- Hand lever of a tile cutter; pushing it down works a scoring wheel and a breaker foot. Datum: the pivot axis, lever at rest.
- **Pivot:** 10 mm steel sleeve, with 24.5 mm between a hardened and a curved washer.
- **Wheel holder:** 6.8 mm thick, on the same sleeve and on a 5 mm dowel 26 mm behind, 11 mm below.
- **Foot:** hinged 75 mm behind, 21 mm below, on a 7 mm long spacer that an M5 bolt clamps.
- **Rails:** 32 mm clear between them. Hinge, bolt head and nut pass through. Level with them, 28 mm below the pivot, the carriage's channel is 19 mm wide.
- **Grip:** rubber, 117 mm long and 21 to 24 mm wide, pushed on. Its mouth is 161 mm behind, 122 mm above, and it rises rearwards at 23 degrees.
- **Stop:** 29 degrees down, against upright faces 14 mm behind, 33 to 37 mm below.
- **Load:** 1,200 N up at the foot, from 340 N down at mid-grip.
- 20,000 a year.

The shape is curved, carries three bores and has to feel solid in the hand, so it is die-cast in A380 and parted in its middle plane. An I-section puts the metal where bending needs it: 17 mm wide, with 4 mm flanges and a 5.5 mm web. That also keeps the walls even for casting.

One 7 mm slot, cast and then milled, takes both the wheel holder and the foot's spacer. The ears at the hinge are thinned to 13 mm overall, so that bolt head and nut pass between the rails. The heel has a flat that stands upright at 29 degrees and lies on the stop.

Under the grip runs a tang, 106 mm long, 12 mm wide and 18 mm high at its root. With 340 N at mid-grip the root bears 340 x 58 / 635 = 31 MPa, and about 50 with 270 N at the grip's end, before any notch effect. Its upper edge is in tension there, so it blends into the neck with a 4 mm radius.

The part in build123d (millimetres):

```python
"""Lever."""

from functools import cache
from math import radians, tan
from build123d import *

DRAFT = 1.5
LOW = (Align.CENTER, Align.CENTER, Align.MIN)
CARRIAGE_REAR = -14
HINGE_SLEEVE = (5.2, 8, 7)
STOCK = 0.4  # left on cast faces that are machined
LEVER_W, WEB, FLANGE, HUB_R, BOSS_R, GATE_LAND = 17, 5.5, 4, 10, 9, 2.4
HUB_W, PIVOT_D = 24.5, 10.1
BACK_R, BELLY_R, SHOULDER, KNEE, KNEE_R = 128, 101, (-14, 28), (-53, 42), 25
DOWN_STOP, HEEL_Z = 29, (-31, -41)  # pressed down so far, the heel's face lies on the carriage's ledges
SEAT_ANGLE, SEAT, SLOT_W = 31, 12, HINGE_SLEEVE[2]  # the floor of the lever's slot
NECK = (14, -10.5)
NOTCH = -38
HINGE, EAR_R, EAR_W, EAR_ANGLE, EAR_SLOT, HINGE_D = (-75, -21), 8, 13, 50, 8.5, 5.1
DOWEL = (-26, -11)
DOWEL_D = 4.98
GRIP_AT, GRIP_ANGLE, TANG_L, TANG_W, TANG_H = (-161, 122), 23, 106, 12, (18, 11)
TANG_POCKET = 6
TANG_ROOT_R = 4  # the tang's upper edge, which the hand's push stretches, blends into the neck inside the grip


def polar(r, angle, about=(0, 0)):
    return Vector(about) + Vector(r, 0).rotate(Axis.Z, angle)


def across(x, z, y=0):
    """A place whose z axis points to -y."""
    return Pos(x, y, z) * Rot(90, 0, 0)


def slope(height, angle=DRAFT):
    return height * tan(radians(angle))


SEAT_LINE = Location(polar(SEAT, 90 + SEAT_ANGLE), SEAT_ANGLE)  # the slot lies on the -y side of each line
EAR_LINE = Location(polar(EAR_SLOT, EAR_ANGLE, HINGE), EAR_ANGLE - 90)
TANG = Location(GRIP_AT, -GRIP_ANGLE)


def below(line):
    """The sketch area under a slot's floor."""
    return line * Pos(0, -50) * Face.make_rect(200, 100)


def slot(lines, width):
    with BuildPart() as cut:
        with BuildSketch(Plane.XZ):
            add([below(line) for line in lines])
        extrude(amount=width / 2, both=True)
    return cut.part


def slot_core(lines, width, z):
    """The die's tapered blade that casts a slot; at the mouth, height z, it is STOCK narrower than the finished slot."""
    with BuildPart() as blade:
        with BuildSketch(Plane.YZ):
            with Locations((0, z)):
                Trapezoid(width - STOCK + 2 * slope(50, 1), 100, 89)
        extrude(amount=100, both=True)
        add(slot(lines, 2 * width).moved(Pos(0, 0, -STOCK)), mode=Mode.INTERSECT)
    return blade.part


def tang_outline(inset=0):
    root, tip, shoulder = TANG_H[0] / 2 - inset, TANG_H[1] / 2 - inset, NECK[0] - 0.5
    with BuildSketch(mode=Mode.PRIVATE) as outline:
        Polygon((2, -root), (2, shoulder), (inset, shoulder), (inset, root), (inset - TANG_L, tip), (inset - TANG_L, -tip), align=None)
        fillet(outline.vertices().sort_by_distance((inset, root, 0))[0], TANG_ROOT_R + inset)
    return outline.sketch


def lever_blade():
    return slot_core((SEAT_LINE, EAR_LINE), SLOT_W, HINGE[1] - EAR_R)


@cache
def lever_casting():
    top, under = [(TANG * Pos(0, y)).position for y in NECK]
    notch = (SEAT_LINE * Pos(NOTCH, 0)).position
    heel = [Vector(CARRIAGE_REAR, z).rotate(Axis.Z, -DOWN_STOP) for z in HEEL_Z]
    ear_under, ear_rear = polar(EAR_R, SEAT_ANGLE - 90, HINGE), polar(EAR_R, 160, HINGE)
    with BuildSketch() as outline:
        with BuildLine():
            back = RadiusArc(top, SHOULDER, BACK_R)
            TangentArc(SHOULDER, polar(HUB_R, 80), tangent=back % 1)
            ThreePointArc(polar(HUB_R, 80), (HUB_R, 0), polar(HUB_R, -68))
            Polyline(polar(HUB_R, -68), *heel, notch, ear_under)
            RadiusArc(ear_under, ear_rear, EAR_R)
            Line(ear_rear, KNEE)
            RadiusArc(KNEE, under, -BELLY_R)
            Line(under, top)
        make_face()
        for corner, r in ((KNEE, KNEE_R), (heel[0], 3), (heel[1], 2)):
            fillet(outline.vertices().sort_by_distance(corner)[0], r)
    with BuildSketch() as recess:
        add(outline.sketch)
        add([below(line) for line in (SEAT_LINE, EAR_LINE)], mode=Mode.SUBTRACT)
        offset(amount=-FLANGE)
        fillet([v for v in recess.vertices() if v.Y < 15 or v.X < -150], 2)
    with BuildPart() as lever:
        with BuildSketch(Plane.XZ):
            add(outline.sketch)
        extrude(amount=LEVER_W / 2, taper=2)
        fillet(lever.edges().group_by(Axis.Y)[0], 0.8)
        with BuildPart(mode=Mode.SUBTRACT) as pocket:
            with BuildSketch(Plane.XZ.offset(WEB / 2)):
                add(recess.sketch)
            extrude(amount=LEVER_W / 2)
            draft(pocket.faces().filter_by(Plane.XZ, reverse=True), Plane.XZ.offset(LEVER_W / 2), -4)
            fillet(pocket.edges().group_by(Axis.Y)[-1], 1)
        with BuildSketch(Plane.XZ.offset(EAR_W / 2)):  # the ears are thinner, so that bolt and nut pass between the rails
            add(below(EAR_LINE))
        extrude(amount=LEVER_W, taper=-30, mode=Mode.SUBTRACT)
        with BuildSketch(Plane.XZ):  # tang under the grip
            add(TANG * tang_outline())
        extrude(amount=TANG_W / 2, taper=2)
        with BuildSketch(Plane.XZ.offset(TANG_W / 2)):
            with Locations(TANG * Pos(-1, 0)):
                RectangleRounded(TANG_L - FLANGE, TANG_POCKET, 1.5, align=(Align.MAX, Align.CENTER))
        extrude(amount=(WEB - TANG_W) / 2, taper=5, mode=Mode.SUBTRACT)
        with Locations(across(0, 0)):
            Cone(BOSS_R + slope(HUB_W / 2, 2), BOSS_R, HUB_W / 2, align=LOW)
            Cone(4.2, 4.7, HUB_W / 2, align=LOW, mode=Mode.SUBTRACT)
        with Locations((HUB_R, 0, 0)):  # land for the gate
            Box(2, LEVER_W - 2, GATE_LAND, align=(Align.MAX, Align.CENTER, Align.CENTER))
        mirror(about=Plane.XZ)
        add(lever_blade(), mode=Mode.SUBTRACT)
    return lever.part


with BuildPart() as lever:
    add(lever_casting())
    add(slot((SEAT_LINE, EAR_LINE), SLOT_W), mode=Mode.SUBTRACT)
    for at, d in (((0, 0), PIVOT_D), (HINGE, HINGE_D), (DOWEL, DOWEL_D)):
        with Locations(across(*at)):
            Hole(d / 2)

result = lever.part
```
